Crews open and close this cap with wet gloves, dozens of times a day. It shuts the filling mouth of a drone's chemical tank.

The mouth is HDPE with a 48 mm bore and an M60 x 4 male thread that runs 14 mm down from its top face. A shoulder, 63 mm across, lies 20 mm below that face. Between cap and mouth goes a flat rubber ring, 48 to 59.6 mm across and 2 mm thick, to be squeezed by 0.3 mm. The tank is vented elsewhere, so the cap sees only 0.05 bar of splashing liquid.

The drone's hull begins 94 mm from the mouth's axis, and fingers need to pass between. On one side the tube of a landing leg passes at the cap's height, its near side 55 mm from that axis. Sun, rain, crop chemicals. We need 200 a year.

The pressure is slight: 0.005 N/mm² over a 60 mm circle is 14 N. Wear and grip matter more. Acetal is stiffer than the HDPE mouth and slides well on it, so the thread runs freely. It is turned from black bar, since natural acetal grows chalky and brittle in the sun.

The cap is 67 mm across, which leaves 3.5 mm of wall outside the thread and 60 mm for fingers beside the hull. Beside the leg only 21 mm are left, too tight for a thickly gloved finger. There, thumb and fingers must take the cap by the two sides at right angles to the leg, which are free. It is 22 mm high with a knurled grip, and its roof is 3 mm thick.

The thread stops 4 mm short of the roof, to leave room for the rubber ring and the tool's run-out. It engages over 11.7 mm, nearly three turns of the coarse pitch: secure, yet quick to open. With the ring squeezed to 1.7 mm the skirt ends 17.3 mm below the mouth's top, 2.7 mm short of the shoulder, so all the tightening goes into the seal.

CAD program (build123d, mm):

```python
"""Filler cap. The inside of its roof lies at z = 0. Its grip is knurled."""

from build123d import *

FILLER_D = 60
FILLER_CAP_D = 67
FILLER_CAP_H = 22
FILLER_CAP_TOP = 3


def turned(profile, axis=Axis.Z):
    """A solid of revolution from its (radius, length) corners."""
    with BuildPart() as body:
        with BuildSketch(Plane.XZ):
            Polygon(*(profile if axis == Axis.Z else [(x, r) for r, x in profile]), align=None)
        revolve(axis=axis)
    return body.part


r, skirt = FILLER_CAP_D / 2, FILLER_CAP_TOP - FILLER_CAP_H

result = turned([(0, 0), (FILLER_D / 2, 0), (FILLER_D / 2, skirt), (r, skirt), (r, FILLER_CAP_TOP - 1), (r - 1, FILLER_CAP_TOP), (0, FILLER_CAP_TOP)])
```
